Two of these space the 3 mm steel balls of a small linear guide, so 1,200 are needed a year; each works greased and indoors, between a fixed rail and a moving skirt whose faces stand 1 mm apart and overlap by 3 mm above and below the balls' centres. At mid-travel the grooves reach at least 35 mm each way from the row's middle, the row rolls up to 8.85 mm from there along either one, with the end buffer squeezed by 1.2 mm, and all balls must stay inside. Screw heads at the groove ends stop the outer balls and come within 0.95 mm of the row's centre plane; through them a row that has crept is pushed back with about 85 N, as its balls drag on rail and skirt alike, and the loaded cage must be handled without losing balls.

Thirteen balls at a pitch of 4 mm span 48 mm. With the row 8.85 mm off its middle, the last ball ends at 34.35 mm, inside the 35 mm groove.

The cage is moulded in acetal, which slides well on steel and flexes enough for the balls to snap in. Its web is 0.8 mm thick in the 1 mm gap and 5 mm high in the 6 mm overlap. A rib 1.4 mm thick reaches into both grooves and gives the pockets depth, yet passes the screw heads with 0.25 mm to spare.

Pockets are 3.1 mm across and close to 2.9 mm at the lips, which hold a 3 mm ball. The lips on the two faces are staggered, so the mould halves pass each other and draw straight, without slides.

Beside a pocket two strips of 0.95 x 0.8 mm remain. The 85 N push puts 85/1.52 = 56 MPa on them at most, below acetal's yield of about 65 MPa.

The part in FreeCAD (millimetres):

```python
"""Ball cage, drawn on its side: X runs along the row from the middle ball's centre, Z across the gap between rail and skirt.

In the guide Y points up; "upper" and "lower" below go by Z.
"""

import math
import FreeCAD as App
import Part
from FreeCAD import Vector

BALLS, BALL_PITCH = 13, 4  # in each row
CAGE_L, CAGE_H, CAGE_T, CAGE_R, CAGE_FILLET = 54, 5, 0.8, 1, 0.25
CAGE_RIB_W, CAGE_RIB_T, CAGE_POCKET = 2, 1.4, 3.1
CAGE_MOUTH = 2.9  # between the lips of a pocket, so the balls snap in and stay
LIP_W, LIP_TAPER = 1.1, 3  # the lips of the two faces are staggered, so that the mould has no undercut


def lip_lane():
    """The strip along a pocket in which its upper lips lie; the lower ones lie beside it."""
    taper = CAGE_POCKET * math.tan(math.radians(LIP_TAPER))
    bottom, top = (LIP_W + taper) / 2, (LIP_W - taper) / 2
    x, z = -BALL_PITCH / 2, CAGE_POCKET / 2
    profile = Part.makePolygon([
        Vector(x, -bottom, -z),
        Vector(x, bottom, -z),
        Vector(x, top, z),
        Vector(x, -top, z),
        Vector(x, -bottom, -z),
    ])
    return Part.Face(profile).extrude(Vector(BALL_PITCH, 0, 0))


def ball_pocket():
    """The room of a ball: a spherical seat behind each lip, and a straight way from it to the other face."""
    r, mouth, half = CAGE_POCKET / 2, CAGE_MOUTH / 2, CAGE_RIB_T / 2
    lip = Vector(mouth, 0, -math.sqrt(r ** 2 - mouth ** 2))
    angle = math.acos(mouth / r) / 2
    outline = Part.makePolygon([
        Vector(r, 0, 0),
        Vector(r, 0, half),
        Vector(0, 0, half),
        Vector(0, 0, -half),
        Vector(mouth, 0, -half),
        lip,
    ])
    arc = Part.Arc(lip, Vector(r * math.cos(angle), 0, -r * math.sin(angle)), Vector(r, 0, 0))
    profile = Part.Face(Part.Wire(outline.Edges + [arc.toShape()]))
    seat = profile.revolve(Vector(0, 0, 0), Vector(0, 0, 1), 360)

    # Turned over about the diagonal, the seat has its seam outside the lane
    upper = seat.rotated(Vector(0, 0, 0), Vector(1, 1, 0), 180)
    lane = lip_lane()
    return upper.common(lane).fuse(seat.cut(lane))


# A web that runs between rail and skirt, and a rib that reaches into both raceways
web = Part.makeBox(CAGE_L, CAGE_H, CAGE_T, Vector(-CAGE_L / 2, -CAGE_H / 2, -CAGE_T / 2))
rib = Part.makeBox(CAGE_L, CAGE_RIB_W, CAGE_RIB_T, Vector(-CAGE_L / 2, -CAGE_RIB_W / 2, -CAGE_RIB_T / 2))
cage = web.fuse(rib).removeSplitter()

rib_roots = [
    e for e in cage.Edges
    if abs(abs(e.CenterOfMass.y) - CAGE_RIB_W / 2) < 1e-5
    and abs(abs(e.CenterOfMass.z) - CAGE_T / 2) < 1e-5
]
cage = cage.makeFillet(CAGE_FILLET, rib_roots)

corners = [
    e for e in cage.Edges
    if abs(abs(e.CenterOfMass.x) - CAGE_L / 2) < 1e-5
    and abs(abs(e.CenterOfMass.y) - CAGE_H / 2) < 1e-5
]
cage = cage.makeFillet(CAGE_R, corners)

pocket = ball_pocket()
cage = cage.cut([
    pocket.translated(Vector((i - (BALLS - 1) / 2) * BALL_PITCH, 0, 0))
    for i in range(BALLS)
])

result = cage
Part.show(result)
```
